- Toothed wheel on a fly reel's shaft; a sprung pawl drops between its teeth and clicks in both directions.
- Datum: shaft axis and the housing floor.
- Shaft seat: 6.52 mm over a knurl, for a press fit.
- A steel shim bears on the rear face at 0.55 mm, and the spool's back meets the front face at 3.3 mm.
- Pawl: pivot 15.7 mm from the axis; rounded nose of 0.6 mm radius that reaches in to 8.1 mm from the axis. It overlaps the wheel over 1.45 mm of width and presses with up to about 6 N.
- A fixed disc comes within 9.7 mm of the axis.
- At least 18 clicks in a turn, the same either way.
- Water, grit, thin grease; it should outlast the reel.
- 300 a year.

Wear decides the material. The nose meets a tooth's tip along a line: 6 N on radii of 0.6 and 0.4 mm, over 1.45 mm, is a contact pressure of roughly 780 MPa. Stainless 420, hardened to 52 HRC, takes that and stands the water.

The wheel has 20 symmetric teeth on 17.6 mm, 0.9 mm clear of the fixed disc. Tips are rounded to 0.4 mm, so the nose slides over them either way. Gullets of 0.95 mm radius let the 0.6 mm nose drop in freely and are wide enough for a small end mill. Thirty teeth would have a pitch of 1.84 mm, less than one nose and one tip together.

Bore and teeth are cut on the end of a slug, which is then parted off. After hardening, the 6.5 mm bore and both faces are ground, to 2.75 mm thickness, because one face runs on the shim.

The model, in FreeCAD:

```python
"""Ratchet. Its rear face is at z = 0, 0.55 mm above the housing floor, and z rises toward the spool.

FLOOR and RATCHET_Z are measured from the middle of the reel and serve only to find the thickness.
"""

import FreeCAD as App
import Part
from FreeCAD import Vector
from math import atan2, cos, degrees, hypot, radians, sin, sqrt

GAP = 22.4  # between the side plates
CAVITY_DEPTH = 3.8
SPOOL_W = 23.4
BUSH_PROUD = 0.2  # the rear bush stands above the cavity's floor, so the shim runs on bronze only
SHIM_T = 0.3
END_PLAY = 0.1
TEETH, RATCHET_D, TOOTH_R, GULLET_R, RATCHET_BORE = 20, 17.6, 0.4, 0.95, 6.5
FLOOR = GAP / 2 + CAVITY_DEPTH
RATCHET_Z = -FLOOR + BUSH_PROUD + SHIM_T + END_PLAY / 2
RATCHET_T = -SPOOL_W / 2 - RATCHET_Z


def polar(radius, angle):
    """The point at a radius and an angle in degrees."""
    return Vector(radius * cos(radians(angle)), radius * sin(radians(angle)), 0)


tip_x, tip_y, _ = polar(RATCHET_D / 2 - TOOTH_R, 180 / TEETH)
gullet_x = tip_x + sqrt((TOOTH_R + GULLET_R) ** 2 - tip_y**2)

# where a gullet on x begins
start_x = tip_x + (gullet_x - tip_x) * TOOTH_R / (TOOTH_R + GULLET_R)
start_y = tip_y - tip_y * TOOTH_R / (TOOTH_R + GULLET_R)
start_r, start_angle = hypot(start_x, start_y), degrees(atan2(start_y, start_x))

pitch = 360 / TEETH
profile = []
for n in range(TEETH):
    angle = n * pitch
    gullet_start = polar(start_r, angle - start_angle)
    gullet_end = polar(start_r, angle + start_angle)
    tooth_end = polar(start_r, angle + pitch - start_angle)
    profile += [
        Part.Arc(gullet_start, polar(gullet_x - GULLET_R, angle), gullet_end).toShape(),
        Part.Arc(gullet_end, polar(RATCHET_D / 2, angle + pitch / 2), tooth_end).toShape(),
    ]

ratchet = Part.Face(Part.Wire(profile)).extrude(Vector(0, 0, RATCHET_T))
ratchet = ratchet.cut(Part.makeCylinder(RATCHET_BORE / 2, RATCHET_T))

result = ratchet
Part.show(result)
```
